A clamp presses two belt tracks onto a tube, and each track hangs on a carriage that slides 13 mm up or down behind a sealed wall; 120 are needed a year. From the track's axis and the carriage's inner face, a 35 mm trunnion rocks in two bushes of 39 mm outside and 14 mm length. Two upright 12 mm guide rods stand at x ±30, 17.5 mm deep, with bushes of 14 × 15 mm. A 16 mm nut pushes upright at x −66, 13.5 mm deep, with 705 N, and a 3 mm pin at x −54.5 keeps it from turning. The tube answers with 520 N, 87.5 mm from the inner face. The wall lies at 36.5 mm, and its slot, 37 mm wide and 50 mm long, must stay covered by a ring seal that works in a 2 mm gap.

Both forces act well to the side of the guide rods, so tipping decides the shape. The block is 74 mm high, with a bush at each end of both rod bores, 59 mm apart. Nut and tube together then load a bush with about 500 N, or 2.8 MPa on 12 × 15 mm.

It is milled from 6061, 36 mm thick, which stops 0.5 mm short of the wall. A groove 1.5 mm deep in that face gives the seal its 2 mm. At either end of travel the slot's far edge is 31.5 mm from the trunnion's axis. The seal starts at 32.5 mm, so it always encloses the slot.

The nut pushes on an ear 20 mm high with 6.5 mm fillets at its root, where the bending is only 8 MPa. Two pockets above and below the trunnion bore save weight and leave a 5 mm web, or 3.5 mm where the groove crosses it.

CAD program (build123d, mm):

```python
"""Carriage."""

from functools import cache
from build123d import *

BOTH = (1, -1)  # the guide rods' sides, +x and -x
LEAD_IN = 0.5
TIGHT = 0.02
CARRIAGE_X, CARRIAGE_T, CARRIAGE_W, CARRIAGE_H, EAR_H = 58.5, 36, 80, 74, 20
ROCK_BUSH = (39, 14)
SLOT_SEAL = (65, 71, 2.4)
SEAL_GROOVE = 1.5
ROD_X = 76
ROD_U = 30
ROD_BUSH = (14, 15)
SCREW_X = 72
SCREW_U = -66
NUT_D = 16
NUT_PIN = 11.5
PY = (0, 1, 0)
PZ = (0, 0, 1)


def outline(corners):
    """A polygon of x, y and corner radius."""
    area = sum(a[0] * b[1] - a[1] * b[0] for a, b in zip(corners, corners[1:] + corners[:1]))
    with BuildSketch() as plan:
        Polygon(*[corner[:2] for corner in (corners if area > 0 else corners[::-1])], align=None)
        for x, y, *radius in corners:
            if radius and radius[0]:
                fillet(plan.vertices().sort_by_distance((x, y, 0))[0], radius[0])
    return plan.sketch


def patch(x0, x1, y0, y1, radius=0):
    return outline([(x0, y0, radius), (x1, y0, radius), (x1, y1, radius), (x0, y1, radius)])


def layer(sketch, z0, z1, mode=Mode.ADD, plane=Plane.XY):
    """Extrudes a sketch from one height to another."""
    extrude(plane * Pos(0, 0, z0) * sketch, amount=z1 - z0, dir=plane.z_dir, mode=mode)


def section(points):
    """Half the section of a round piece, from points of diameter and z."""
    return Plane.XZ * outline([(d / 2, z) for d, z in points])


@cache
def form(*points):
    """The room of a hole whose mouth is at z = 0, from points of diameter and depth."""
    with BuildPart() as room:
        revolve(section([(0, 0), *[(d, -depth) for d, depth in points], *([(0, -points[-1][1])] if points[-1][0] else [])]), Axis.Z)
    return room.part


def plain(d, depth):
    return form((d, 0), (d, depth))


def seat(d, depth, *beyond):
    """A bore with a lead-in, and what follows its shoulder."""
    return form((d + 2 * LEAD_IN, 0), (d, LEAD_IN), (d, depth), *beyond)


def at(spot, out=PZ):
    return Plane(origin=spot, z_dir=out).location


def holes(room, spots, out=PZ):
    """Cuts a hole form at each spot of a face that looks along out."""
    with Locations(*[at(spot, out) for spot in spots]):
        add(room, mode=Mode.SUBTRACT)


w, h, ear = CARRIAGE_W / 2, CARRIAGE_H / 2, SCREW_U - 16
plan = [(w, -h, 3), (w, h, 3), (-w, h, 3), (-w, EAR_H / 2, 6.5), (ear, EAR_H / 2, 3), (ear, -EAR_H / 2, 3), (-w, -EAR_H / 2, 6.5), (-w, -h, 3)]
bore, outside, floor = SLOT_SEAL[0] - 0.4, SLOT_SEAL[1] + 0.4, CARRIAGE_T - SEAL_GROOVE
with BuildPart() as carriage:
    layer(outline(plan), 0, CARRIAGE_T)
    for y0, y1 in ((24, h + 10), (-h - 10, -24)):
        layer(patch(-20, 20, y0, y1, 6.5), 0, CARRIAGE_T - 5, Mode.SUBTRACT)
    holes(seat(ROCK_BUSH[0] - TIGHT, CARRIAGE_T), [(0, 0, CARRIAGE_T)])
    revolve(section([(bore, floor), (outside, floor), (outside, CARRIAGE_T), (bore, CARRIAGE_T)]), Axis.Z, mode=Mode.SUBTRACT)
    holes(plain(ROD_BUSH[0], CARRIAGE_H), [(side * ROD_U, h, ROD_X - CARRIAGE_X) for side in BOTH], PY)
    holes(plain(NUT_D, EAR_H), [(SCREW_U, EAR_H / 2, SCREW_X - CARRIAGE_X)], PY)
    holes(plain(3 - TIGHT, EAR_H), [(SCREW_U + NUT_PIN, EAR_H / 2, SCREW_X - CARRIAGE_X)], PY)

result = carriage.part
```
